A quadcopter's arm is a laminate tube, 16 mm outside and 14 mm inside. Two halves grip its root between two body plates; this is the lower one. Take the tube's axis at the clamp's middle as datum, x along the arm.

- The lower plate's face is 14 mm below the axis. The plate is 2.5 mm thick, with a 12.15 × 6.15 mm round-ended slot along x in the middle and 3.4 mm holes at (±5, ±10.75).
- The upper half has M3 threads over those holes, and 2.4 mm holes at (0, ±10.75) for M2 × 12 screws. These hold the pair on the tube until it is mounted, and reach 4.5 mm below the axis.
- The tube has a 3.1 mm hole underneath at x = 0, for a 3 × 10 mm dowel. It must not turn.
- The motor lifts up to 30 N, 149 mm out from the datum.
- Length along the arm: up to 20 mm.
- 20,000 a year.

At 20,000 a year a die casting in A380 gives the half-round seat, the key and the hollows in one shot. Only the holes are machined.

The half is 18 mm long and 28 mm wide. It stops 0.2 mm short of the axis, so the screws squeeze the tube before the halves can meet. The lift makes 30 × 149 = 4,470 N mm, or about 220 N on each of two screws 10 mm from the other pair, which is little for M3.

A key, 12 × 6 mm and 2 mm high, drops into the plate's slot and sets the arm's heading; its edge is chamfered to find the slot. Through its middle runs a 2.98 mm reamed hole. The dowel, pressed in flush with the key, stands 2 mm into the tube and stops it turning.

Two pockets from the plate's side core out the metal beside the key, leaving at least 1.6 mm round the tube. The M2 holes are tapped 5.5 mm down from the axis.

The model, in CadQuery:

```python
"""Lower clamp."""

import cadquery as cq

M3_CLEAR = 3.4
M2 = 2
M2_TAP_DRILL = 1.6
M2_HEAD_BORE = 4.3
LEAD_IN = 0.4
CAST_DRAFT, CAST_CORE_DRAFT = 1.6, 4
CORNER_R = 0.8
TUBE_D = 16
GAP = 28
CLAMP_L, CLAMP_W, CLAMP_R, CLAMP_SLIT = 18, 28, 3, 0.4
CLAMP_PITCH = (10, 21.5)
KEY = (12, 6)
KEY_H = 2
DOWEL_HOLE = 2.98
KEEPER_SEAT, KEEPER_THREAD = 7.5, 5.5  # from the tube's axis
CLAMP_POCKET, CLAMP_POCKET_Y, CLAMP_POCKET_Z = (13, 2.6), 5.3, 8.8

KEEPERS = [(0, CLAMP_PITCH[1] / 2), (0, -CLAMP_PITCH[1] / 2)]


def clamp_casting():
    """The upper half, cored out from the plate's face, with a notch for each keeper screw."""
    plan = cq.Sketch().rect(CLAMP_L, CLAMP_W).vertices().fillet(CLAMP_R)
    pockets = (
        cq.Workplane("XY", origin=(0, 0, CLAMP_POCKET_Z))
        .pushPoints([(0, CLAMP_POCKET_Y), (0, -CLAMP_POCKET_Y)])
        .slot2D(*CLAMP_POCKET)
        .extrude(GAP / 2 - CLAMP_POCKET_Z, taper=-CAST_CORE_DRAFT)
        .faces("<Z")
        .edges()
        .fillet(CORNER_R)
    )
    notches = (
        cq.Workplane("XY", origin=(0, 0, KEEPER_SEAT))
        .pushPoints([(0, CLAMP_W / 2), (0, -CLAMP_W / 2)])
        .slot2D(CLAMP_W - CLAMP_PITCH[1] + M2_HEAD_BORE, M2_HEAD_BORE, 90)
        .extrude(GAP / 2 - KEEPER_SEAT, taper=-2 * CAST_DRAFT)
    )
    tube = cq.Workplane("YZ").circle(TUBE_D / 2).extrude(CLAMP_L, both=True)
    return (
        cq.Workplane("XY", origin=(0, 0, CLAMP_SLIT / 2))
        .placeSketch(plan)
        .extrude((GAP - CLAMP_SLIT) / 2, taper=CAST_DRAFT)
        .cut(tube)
        .cut(pockets)
        .cut(notches)
    )


def keyed_casting():
    key = (
        cq.Workplane("XY", origin=(0, 0, GAP / 2))
        .slot2D(*KEY)
        .extrude(KEY_H, taper=CAST_CORE_DRAFT)
    )
    return (
        clamp_casting()
        .union(key)
        .rotate((0, 0, 0), (1, 0, 0), 180)
        .faces("<Z")
        .edges()
        .chamfer(LEAD_IN)
    )


clamp = (
    keyed_casting()
    .copyWorkplane(cq.Workplane("XY"))
    .rarray(*CLAMP_PITCH, 2, 2)
    .hole(M3_CLEAR)
    .pushPoints(KEEPERS)
    .hole(M2_TAP_DRILL)
    .pushPoints(KEEPERS)
    .hole(M2, KEEPER_THREAD)
    .pushPoints([(0, 0)])
    .hole(DOWEL_HOLE)
)

result = clamp
```
